On the rear of a delivery robot, two bare copper strips meet a dock that supplies 29.2 V and 5 A, and this part holds them apart and off the steel wall, where floors are mopped and soup is spilled. From the centre of a 64.6 × 34.6 mm opening in the 1.2 mm wall, the strips, 80 × 10 × 2 mm and level, lie 11 mm above and below, with their backs 9 mm out from the wall; each has two M4 studs 48 mm apart, with weld collars 5.5 mm wide and 1 mm high, which run through to a clamping plate inside. The need is 200 a year.

The part must insulate when wet, and acetal takes up little water and mills cleanly. At 200 a year, milling from plate avoids a mould.

The block is 82 × 40 mm, so it frames the strips by 1 mm at their ends and 4 mm along their outer edges. Between them runs a groove 6 mm wide and 6 mm deep. It doubles the path for a film of water, from 12 mm straight across to 24 mm over the surface, and at least 3 mm of material is left under it.

A 64 × 34 mm spigot locates the block in the wall's opening. It is 1 mm high, less than the sheet's 1.2 mm, so the clamping plate pulls on the wall and not on the spigot. The stud holes are 4.5 mm, with recesses 6 mm wide and 1.5 mm deep that swallow the weld collars, so the strips lie flat.

The model, in CadQuery:

```python
"""Charging block. Its back lies on the shell at z = 0."""

import cadquery as cq

CLEAR = {3: 3.4, 4: 4.5, 5: 5.5, 6: 6.6, 8: 9}  # ISO 273 medium
CONTACT_PITCH = 22
BLOCK_W, BLOCK_H, BLOCK_BASE, BLOCK_T, BLOCK_RIB, BLOCK_R = 82, 40, 3, 9, 16, 2
BLOCK_SPIGOT, SPIGOT_R, STUD_RECESS = (64, 34, 1), 3, (6, 1.5)
STUD_PITCH = 48

groove = (
    cq.Workplane("XY", origin=(0, 0, BLOCK_BASE))  # groove between the poles
    .rect(BLOCK_W, CONTACT_PITCH - BLOCK_RIB)
    .extrude(BLOCK_T)
)
spigot = (
    cq.Workplane("XY")
    .rect(*BLOCK_SPIGOT[:2])
    .extrude(-BLOCK_SPIGOT[2])
    .edges("|Z")
    .fillet(SPIGOT_R)
)

block = (
    cq.Workplane("XY")
    .rect(BLOCK_W, BLOCK_H)
    .extrude(BLOCK_T)
    .edges("|Z")
    .fillet(BLOCK_R)
    .cut(groove)
    .union(spigot)
    .faces(">Z")
    .workplane(origin=(0, 0, BLOCK_T))
    .rarray(STUD_PITCH, CONTACT_PITCH, 2, 2)
    .cboreHole(CLEAR[4], *STUD_RECESS)
)

result = block
```
